Two over-centre latches close the door of an outdoor box, and this is the lever that the thumb presses. We make 40,000 a year.

Use the pivot as datum, with y along the lever and x outward from the box. The pivot is a 2.5 mm rivet with a grip of 22 mm. It passes through a plastic base 19.4 mm wide, which the lever straddles. A wire bail, 2 mm thick, hooks into both sides of the lever at x 0.9, y 12.4. Its legs run outside the lever, 26.5 mm apart. When shut, the lever rests on a flat pad of the base, 5.1 mm from the pivot's axis and reaching to y 9.7.

The bail pulls with up to 220 N, shared by its two ends. The turning moment peaks near 285 N mm. The lever must also survive a 50 N push at its tip. It swings 183 degrees, in rain, from -20 to 45 °C.

The lever has to carry the bail's pull on both sides of the base and give the thumb enough arm. A channel bent from one strip does both, and 40,000 a year pays for a progressive die. Stainless 304 needs no coating in the rain.

The channel is 22 mm wide outside and 20 mm inside, which leaves 0.3 mm beside the base. Its web starts at y 6, so it lands on the pad before the pad ends at 9.7.

The thumb tab ends 35 mm from the pivot. The peak moment then takes 285 / 35 = 8 N, before friction.

The sheet is 1 mm thick. A 50 N push at the tip bends the 18.8 mm wide tab 9.4 mm away, where the channel ends: 50 x 9.4 / 3.13 = 150 N/mm², against a yield of about 205. At 0.8 mm it would be 235 and the tab would bend. Each bail hole bears 110 / (2 x 1) = 55 N/mm². The holes are 0.2 mm over the rivet and the wire.

The part in FreeCAD (millimetres):

```python
"""Latch lever."""

import math

import FreeCAD as App
import Part
from FreeCAD import Vector

LEVER_T, LEVER_R = 1, 1
LEVER_W, LEVER_TOP, LEVER_EAR, CHEEK_R = 22, 6.1, 3.6, 4
WEB_FROM, WEB_TO = 6, 26
TAB_L, TAB_W, TAB_R, TAB_ANGLE = 8, 18.8, 5, 10
RIVET_HOLE, BAIL_HOLE, BAIL_EYE = 2.7, 2.2, (0.9, 12.4)
SPARE = 1  # extra stock around the side outline, trimmed off


def line(p, q):
    return Part.LineSegment(p, q).toShape()


def strip(points, thick, radius, normal):
    """The section of a bent strip, from the corners of its middle line."""
    bend = radius + thick / 2
    first = (points[1] - points[0]).normalize()
    last = (points[-1] - points[-2]).normalize()
    sides, starts, ends = [], [], []
    for side in (thick / 2, -thick / 2):
        start = points[0] + normal.cross(first) * side
        end = points[-1] + normal.cross(last) * side
        starts.append(start)
        ends.append(end)
        edges = []
        for before, corner, after in zip(points, points[1:], points[2:]):
            a = (corner - before).normalize()
            b = (after - corner).normalize()
            na, nb = normal.cross(a), normal.cross(b)
            turn = math.copysign(1, normal.dot(a.cross(b)))
            centre = corner - a * (bend * math.tan(a.getAngle(b) / 2)) + na * (turn * bend)
            arc = [centre + n * (side - turn * bend) for n in (na, (na + nb).normalize(), nb)]
            edges += [line(start, arc[0]), Part.Arc(*arc).toShape()]
            start = arc[2]
        edges.append(line(start, end))
        sides.append(edges)
    outline = sides[0] + [line(*ends)] + sides[1][::-1] + [line(*starts)]
    return Part.Face(Part.Wire(outline))


def lever_line():
    web, side = LEVER_TOP - LEVER_T / 2, (LEVER_W - LEVER_T) / 2
    x, y = -LEVER_EAR - SPARE, -LEVER_EAR - SPARE
    return [Vector(x, y, -side), Vector(web, y, -side), Vector(web, y, side), Vector(x, y, side)]


def tab_line():
    web, knee, z = LEVER_TOP - LEVER_T / 2, WEB_TO + 1.5, -TAB_W / 2
    angle = math.radians(TAB_ANGLE)
    return [
        Vector(web, WEB_TO, z),
        Vector(web, knee, z),
        Vector(web + TAB_L * math.sin(angle), knee + TAB_L * math.cos(angle), z),
    ]


def side_outline():
    """The lever seen from the side, with its round ear and cheek corner."""
    x, y = CHEEK_R - LEVER_EAR, WEB_TO - CHEEK_R
    c = CHEEK_R * math.sqrt(0.5)
    corners = [
        Vector(LEVER_EAR, 0, 0),
        Vector(LEVER_EAR, WEB_FROM, 0),
        Vector(LEVER_TOP + SPARE, WEB_FROM, 0),
        Vector(LEVER_TOP + SPARE, WEB_TO, 0),
        Vector(x, WEB_TO, 0),
    ]
    left, cheek = Vector(-LEVER_EAR, 0, 0), Vector(-LEVER_EAR, y, 0)
    edges = [Part.Arc(left, Vector(0, -LEVER_EAR, 0), corners[0]).toShape()]
    edges += [line(p, q) for p, q in zip(corners, corners[1:])]
    edges.append(Part.Arc(corners[-1], Vector(x - c, y + c, 0), cheek).toShape())
    edges.append(line(cheek, left))
    return Part.Face(Part.Wire(edges))


channel = strip(lever_line(), LEVER_T, LEVER_R, Vector(0, 1, 0))
channel = channel.extrude(Vector(0, LEVER_EAR + WEB_TO + 2 * SPARE, 0))

outline = side_outline()
outline.translate(Vector(0, 0, -LEVER_W))
lever = channel.common(outline.extrude(Vector(0, 0, 2 * LEVER_W)))

rivet_hole = Part.makeCylinder(RIVET_HOLE / 2, 2 * LEVER_W, Vector(0, 0, -LEVER_W))
bail_hole = Part.makeCylinder(BAIL_HOLE / 2, 2 * LEVER_W, Vector(*BAIL_EYE, -LEVER_W))
lever = lever.cut(rivet_hole).cut(bail_hole)

# thumb tab
tab = strip(tab_line(), LEVER_T, LEVER_R, Vector(0, 0, 1)).extrude(Vector(0, 0, TAB_W))
tip_edges = [
    e for e in tab.Edges
    if e.CenterOfMass.y > WEB_TO + TAB_L / 2 and e.Length < 1.01 * LEVER_T
]
tab = tab.makeFillet(TAB_R, tip_edges)

result = lever.fuse(tab).removeSplitter()
Part.show(result)
```
